Two brush rollers lie end to end under a pool robot's nose. Their inner ends share an 8 mm steel pin, 40 mm long, and your part holds that pin.

Datum: pool floor on the robot's centre plane, nose toward −y, mm. The pin's axis is at y −136, z 47.3. The rollers' end faces leave a gap of only 4.4 between them. The chassis floor's underside is at z 10, with pilot holes for two 2.9 mm countersunk screws at x ±9, y −68. The round hood behind the rollers has a slot 3.6 × 8.4, centred at y −96; the wall there slopes, from about z 77 to 83 at the slot's rear end to about z 87 to 91 at its front end. Stay at least 5 above the pool floor.

If the robot is set down on its brush, the pin can see 80 N upward. It stands in chlorinated or salt water. One per robot, 30,000 a year.

The 4.4 mm gap rules: the arm can only be a thin plate on edge. At 3.2 mm it leaves 0.6 mm to each roller. Acetal is chosen because a roller may rub against it, and it hardly swells in water.

A plate this thin is strong upward but weak sideways, so it is held at two places. A foot 28 mm wide takes the two screws under the chassis, and a tenon passes through the hood's slot and stops the arm from swaying, and from tipping up under the 80 N.

The pin is pressed into a 7.94 mm hole. At 80 N the pressure there is 80 / (8 × 3.2) = 3.1 MPa, with about 7 mm of plate left in front of the hole.

The foot runs forward to y −83, under the bend of the arm. If it ended at y −75, just ahead of the screws, it would leave a neck 3.2 wide and only 3.1 high, which is too weak. The tenon, about 72 higher, takes the tipping moment of 80 × 61 = 4,880 N mm, which pulls the neck with 4,880 / 72 = 68 N; the 80 N would also bend it over about 6 mm, by 80 × 6 / 2 = 240 N mm. That would make 68 / 9.9 + 240 / 5.1 = 54 MPa, where acetal yields at about 65 and should see no more than half of that. With the longer foot the neck is 28 wide and about ten times as strong in bending (28 × 3.3² / 6 = 51 mm³ against 5.1).

The highest stress then lies at y −83, where the plate leaves the foot and is already 7.1 high. The floor curves up into the hood ahead of y −75, so the 80 N bends the foot and plate over 8 mm, by 80 × 8 / 2 = 320 N mm. That makes 68 / 22.7 + 320 / 26.9 = 15 MPa, less than a quarter of the yield.

The foot is 3.3 mm thick with sunk screw heads, so its underside stays 6.7 mm above the pool floor. It is moulded, parted on the centre plane, with a slide for the screw holes.

The model, in build123d:

```python
"""Brush support. Thin arm between the brush halves, screwed under the floor, with a tenon through the hood."""

import math
from build123d import *

DRAFT = 0.6
ADD = Mode.ADD
CUT = Mode.SUBTRACT
SIDES = (1, -1)
CLEAR = {2.2: 2.5, 2.9: 3.3, 3.5: 4.0, 4.2: 4.6}
SUNK_HEADS = {2.9: 5.5, 3: 6.72}  # ISO 7050 and ISO 10642
BRUSH_AT = (-136, 47.3)
SUPPORT_T = 3.2
SUPPORT_SCREWS, SUPPORT_FOOT_T, SUPPORT_TENON = [(s * 9, -68) for s in SIDES], 3.3, (-100, -92)
FLOOR_Z = 10


def lean(length, draft=DRAFT):
    return abs(length) * math.tan(math.radians(draft))


def spot(axis, u, v, w):
    """The point (u, v) of a sketch that lies at w on the axis: (y, z) for x, (x, z) for y, (x, y) for z."""
    return Vector(*{"x": (w, u, v), "y": (u, w, v), "z": (u, v, w)}[axis])


def rect(u0, u1, v0, v1, r=0):
    return [(u0, v0, r), (u1, v0, r), (u1, v1, r), (u0, v1, r)]


def grown(points, by):
    """The outline moved outward on every side."""
    corners = [Vector(*p[:2]) for p in points]
    turn = math.copysign(1, sum(a.cross(b).Z for a, b in zip(corners, corners[1:] + corners[:1])))
    out = []
    for k, p in enumerate(points):
        a, b = (corners[k] - corners[k - 1]).normalized(), (corners[(k + 1) % len(points)] - corners[k]).normalized()
        move = Vector(a.Y + b.Y, -a.X - b.X) * (turn * by / (1 + a.dot(b)))
        r = max(p[2] + by * math.copysign(1, turn * a.cross(b).Z), 0.2) if len(p) > 2 and p[2] else 0
        out.append((p[0] + move.X, p[1] + move.Y, r))
    return out


def sketch(axis, points, w):
    """A face from corners (u, v) or (u, v, radius)."""
    corners, bends = [spot(axis, *p[:2], w) for p in points], []
    for k, (p, c) in enumerate(zip(points, corners)):
        if len(p) < 3 or not p[2]:
            bends.append((c, None, c))
            continue
        a, b = (corners[k - 1] - c).normalized(), (corners[(k + 1) % len(points)] - c).normalized()
        half = math.acos(a.dot(b)) / 2
        run = p[2] / math.tan(half)
        bends.append((c + a * run, c + (a + b).normalized() * (p[2] / math.sin(half) - p[2]), c + b * run))
    edges = []
    for (start, middle, end), following in zip(bends, bends[1:] + bends[:1]):
        if middle is not None:
            edges.append(Edge.make_three_point_arc(start, middle, end))
        if (following[0] - end).length > 1e-5:
            edges.append(Edge.make_line(end, following[0]))
    return Face(Wire(edges))


def place(solids, mode=ADD, pair=False):
    """Adds, cuts or keeps the solids; with pair, their mirror images on the other side too."""
    solids = [s for shape in (solids if isinstance(solids, list) else [solids]) for s in shape.solids()]
    add(solids + [s.mirror(Plane.YZ) for s in solids if pair], mode=mode)


def pad(axis, outlines, w0, w1, draft=0, mode=ADD, pair=False):
    """Extrudes one outline or several from w0 to w1; with draft they narrow toward w1."""
    outlines = outlines if isinstance(outlines[0], list) else [outlines]
    way = spot(axis, 0, 0, w1 - w0)
    if draft:
        narrow = -math.copysign(lean(w1 - w0, abs(draft)), draft)
        place([loft([sketch(axis, o, w0), sketch(axis, grown(o, narrow), w1)], ruled=True, mode=Mode.PRIVATE) for o in outlines], mode, pair)
    else:
        place([extrude(sketch(axis, o, w0), way.length, way.normalized(), mode=Mode.PRIVATE) for o in outlines], mode, pair)


def turn(axis, places, profile, mode=ADD, pair=False):
    """Revolves a profile of (radius, w) about the axis at each place."""
    side = "y" if axis == "z" else "z"
    flat = [((r, w, *e) if axis != "x" else (w, r, *e)) for r, w, *e in profile]
    body = revolve(sketch(side, flat, 0), Axis((0, 0, 0), spot(axis, 0, 0, 1)), mode=Mode.PRIVATE)
    place([body.translate(spot(axis, u, v, 0)) for u, v in places], mode, pair)


def boss(axis, places, d, w0, w1, draft=DRAFT, mode=ADD, pair=False):
    """Round posts of diameter d at their tip w1, wider by the draft at their root w0."""
    turn(axis, places, [(0, w0), (d / 2 + lean(w1 - w0, draft), w0), (d / 2, w1), (0, w1)], mode, pair)


def hole(axis, places, d, w0, w1, pair=False):
    boss(axis, places, d, w0, w1, 0, CUT, pair)


def countersink(places, size, face, depth, mode=CUT):
    """Holes for countersunk screws that go in along z from that face, toward its depth."""
    clear, way = CLEAR.get(size, size + 0.3) / 2, math.copysign(1, depth - face)
    rim = SUNK_HEADS[size] / 2 + 0.15
    turn("z", places, [(0, face), (rim, face), (clear, face + way * (rim - clear)), (clear, depth), (0, depth)], mode)


(y, z), foot_y, (front, rear) = BRUSH_AT, SUPPORT_SCREWS[0][1], SUPPORT_TENON
arm = [(y - 11, z + 9, 10), (y - 11, z - 11, 10), (-100, 20, 20), (-86, FLOOR_Z - SUPPORT_FOOT_T, 6), (foot_y + 7, FLOOR_Z - SUPPORT_FOOT_T, 1), (foot_y + 7, FLOOR_Z - 0.2), (-83.2, FLOOR_Z - 0.2, 6), (-84.2, z + 8), (rear, 76), (rear, 93, 1.5), (front, 93, 1.5), (front, 84, 3)]
with BuildPart() as p:
    pad("x", arm, -SUPPORT_T / 2, SUPPORT_T / 2)
    for s in SIDES:
        pad("x", rect(foot_y - 15, foot_y + 6, FLOOR_Z - SUPPORT_FOOT_T, FLOOR_Z), 0, s * 14, 0.5)  # runs forward under the arm's bend, so that no thin neck is left
    hole("x", [BRUSH_AT], 7.94, -2, 2)
    countersink(SUPPORT_SCREWS, 2.9, FLOOR_Z - SUPPORT_FOOT_T, FLOOR_Z + 1)

result = p.part
```
